Design the swing-out leg that widens an ice fishing stand and keeps it from sliding on bare ice. It turns on an M5 screw, flat against a plastic face 8 mm above the ice. A stop rib runs fore and aft, its side 10.1 mm from the pivot, and must meet the leg's edge when the leg points straight ahead or straight back. Stowed, the leg lies under the base, where there is 250 mm of length behind the pivot. In use it stands 30 to 40° out from straight ahead, and its tip carries about 7.5 N with a fish on. Customers will also kick it. Each stand has two, so 300 are made a year, for wet use at -20 °C.

A flat strip with one bend is enough: 3 mm aluminium 5052-H32, laser cut, bent on the brake and tumbled. It doesn't rust and bends cold without cracking at the 4 mm inside radius.

The strip is 20 mm wide, so its edges lie 10 mm from the pivot and meet the rib with 0.1 mm to spare. The pivot end is a half circle of the same radius, which turns past the rib.

The underside at the pivot is 8 - 3 = 5 mm above the ice. The last 9 mm or so is bent down 30°, which brings the lower edge down exactly those 5 mm, so the leg stands on an edge that bites. The reach is about 133 mm. At the pivot hole, 7.5 N x 133 mm on (20 - 5.3) x 3²/6 = 22 mm³ gives 45 MPa, far below yield, which leaves room for kicks. The tip's corners are rounded to 2 mm.

CAD program (build123d, mm):

```python
"""Leg. Origin: the pivot, on the underside. The tip is bent down to bite the ice."""

from math import cos, radians, sin
from build123d import *

BOARD_T = 19
BASE_TOP = 34
STRIP_T = 7
LEG_W = 20
LEG_T = 3
LEG_HOLE = 5.3
LEG_FLAT, LEG_BEND, LEG_BEND_R, LEG_CORNER = 122, 30, 4, 2
BASE_BOTTOM = BASE_TOP - BOARD_T
LEG_TOP = BASE_BOTTOM - STRIP_T
LEG_TIP = (LEG_TOP - LEG_T - LEG_BEND_R * (1 - cos(radians(LEG_BEND)))) / sin(radians(LEG_BEND))
LOW = (Align.CENTER, Align.CENTER, Align.MIN)

with BuildPart() as leg:
    with BuildSketch(Plane.XZ):
        with BuildLine():
            flat = Line((0, LEG_T / 2), (LEG_FLAT, LEG_T / 2))
            bend = JernArc(flat @ 1, (1, 0), LEG_BEND_R + LEG_T / 2, -LEG_BEND)
            PolarLine(bend @ 1, LEG_TIP, -LEG_BEND)
        trace(line_width=LEG_T)
    extrude(amount=LEG_W / 2, both=True)
    Cylinder(LEG_W / 2, LEG_T, align=LOW)
    tip = leg.faces().sort_by(Axis.X)[-1]
    fillet(tip.edges().sort_by(SortBy.LENGTH)[:2], LEG_CORNER)
    Hole(LEG_HOLE / 2)

result = leg.part
```
